Input shaft of a tool changer's drive: a belt pulley turns it at 1,600 rpm, and it turns the camshaft's wheel 36 times slower. Lengths run from its inner end.
- Wheel: bronze, 72 teeth, module 2.5, 20 mm wide; centre distance 115 mm, mesh centred at 99 mm. Peak torque 149 N m at the wheel.
- Inner bearing: 20 x 42 x 12, at 0 to 12 mm, free to float.
- Outer bearing: 25 x 52 x 20.6, from 213.4 mm. It takes thrust both ways.
- Lip seal on 25 mm, from 243.5 to 250.5 mm.
- Pulley: bore 20, from 253 to 293 mm; key 6 x 6 x 28 centred at 270 mm; held by an M8 screw and washer.
- The shaft enters through a 60 mm bore.
- Oil at the mesh; one million changes, 36 turns each.
- 300 a year.

A ratio of 36 with 72 teeth needs two starts. At 115 mm centres the worm's pitch diameter comes to 49 mm, with a 5.85° lead angle. Its 54 mm outside passes the 60 mm bore with 3 mm to spare all round.

The thread is 60 mm long. The shaft beside it is 26 and 32 mm thick, below the 42.8 mm root, so the cutting tool runs out freely at both ends.

The wheel's peak torque pushes the worm endways with 149 / 0.0905 = 1.65 kN. A 32 mm shoulder and a circlip groove hold the outer bearing's ring against this in both directions.

Past that bearing the shaft drops from 25.01 to 24.96 mm, so the bearing slides freely over the seal's track and grips only beyond it. The pulley's seat is 39.5 mm long, 0.5 mm shorter than the pulley, so the washer clamps the pulley.

31CrMoV9 is turned and nitrided for a hard flank against bronze.

The part in build123d (millimetres):

```python
"""Worm shaft."""

from math import cos, pi, radians, tan
from build123d import *

def long(steps):
    """Turned pieces are lists of steps (diameter, length), from z = 0 up."""
    return sum(length for _, length in steps)


PITCH = {5: 0.8, 6: 1, 8: 1.25, 10: 1.5, 12: 1.75}
TAP_DEEP, DRILL_PAST = {5: 12, 6: 12, 8: 16, 10: 20, 12: 24}, 2  # the drill goes so many pitches deeper
EDGE = 0.5
B6004 = (20, 42, 12)
B3205 = (25, 52, 20.6)
CLIP_25 = (23.9, 1.3, 3, 1.2)
PULLEY_KEY = (6, 6, 28, 3.5, 2.8)
CAM_X, CAM_Z = 212, 185
WORM_Z = 300
MODULE = 2.5
TEETH = 72
STARTS = 2
LEAD_ANGLE = 5.85
WORM_LONG = 60
WHEEL_R = MODULE * TEETH / 2 / cos(radians(LEAD_ANGLE))
WORM_R = WORM_Z - CAM_Z - WHEEL_R
WORM_ROOT, LEAD = WORM_R - 1.25 * MODULE, STARTS * 2 * pi * WHEEL_R / TEETH
WORM_X = 113
WORM = [(20.01, B6004[2]), (26, 57), (2 * (WORM_R + MODULE), WORM_LONG), (32, 84.4), (25.01, 23.6), (24.96, 16), (19.99, 39.5)]
WORM_GROOVE = (CLIP_25[0], long(WORM[:4]) + B3205[2] + CLIP_25[1] / 2, CLIP_25[1])
PULLEY_BORE = 20
PULLEY_KEY_AT = 383
DOWN = (Align.CENTER, Align.CENTER, Align.MAX)


def outline(steps, bore=False, edge=EDGE):
    """Corners (r, z) of a stepped shaft or bore, its outside edges chamfered."""
    side, z, corners = -1 if bore else 1, 0, []
    for k, (d, length) in enumerate(steps):
        before, after = [n not in range(len(steps)) or side * (d - steps[n][0]) > 2.4 * edge for n in (k - 1, k + 1)]
        corners += [(d / 2 - side * edge, z), (d / 2, z + edge)] if before else [(d / 2, z)]
        z += length
        corners += [(d / 2, z - edge), (d / 2 - side * edge, z)] if after else [(d / 2, z)]
    return corners


def turned(steps, bore=None, edge=EDGE):
    inside = outline(bore, bore=True) if bore else [(0, 0), (0, long(steps))]
    with BuildSketch() as half:
        Polygon(*outline(steps, edge=edge), *inside[::-1], align=None)
    revolve(Plane.XZ * half.face(), Axis.Z)


def groove(root, z, width, outer=200):
    with BuildSketch(Plane.XY.offset(z)) as ring:
        Circle(outer / 2)
        Circle(root / 2, mode=Mode.SUBTRACT)
    extrude(ring.sketch, width / 2, both=True, mode=Mode.SUBTRACT)


def face_at(z, way=1):
    """A face square to the axis that looks up or down; x keeps its direction."""
    return Plane((0, 0, z), (1, 0, 0), (0, 0, way))


def bored(d, depth):
    Cylinder(d / 2, depth, align=DOWN, mode=Mode.SUBTRACT)


def tapped(d, depth=None):
    depth = depth or TAP_DEEP[d]
    bored(d, depth)
    bored(d - PITCH[d], depth + DRILL_PAST * PITCH[d])


def key_floor(shaft, key, z):
    return Plane((shaft / 2 - key[3], 0, z), (0, 0, 1), (1, 0, 0))


def shaft_keyway(shaft, key, z):
    with BuildSketch(key_floor(shaft, key, z)) as slot:
        SlotOverall(key[2], key[0])
    extrude(slot.sketch, key[1], mode=Mode.SUBTRACT)


def worm_gap(r):
    return LEAD / STARTS / 2 + 2 * (r - WORM_R) * tan(radians(20))


root, over = WORM_ROOT, WORM_R + 1.2 * MODULE
with BuildPart() as turn:
    with BuildSketch(Plane.XZ):
        Polygon(*[(r, side * worm_gap(r) / 2) for r, side in ((root, -1), (over, -1), (over, 1), (root, 1))], align=None)
    sweep(path=Edge.make_helix(LEAD, LEAD, WORM_R), is_frenet=True)
with BuildPart() as shaft:
    turned(WORM)
    groove(*WORM_GROOVE)
    for k in range(-6, 5):
        with Locations((0, 0, CAM_X - WORM_X + (k - 0.5) * LEAD / STARTS)):
            add(turn.part, mode=Mode.SUBTRACT)
    shaft_keyway(PULLEY_BORE, PULLEY_KEY, PULLEY_KEY_AT - WORM_X)
    with Locations(face_at(long(WORM))):
        tapped(8)

result = shaft.part
```
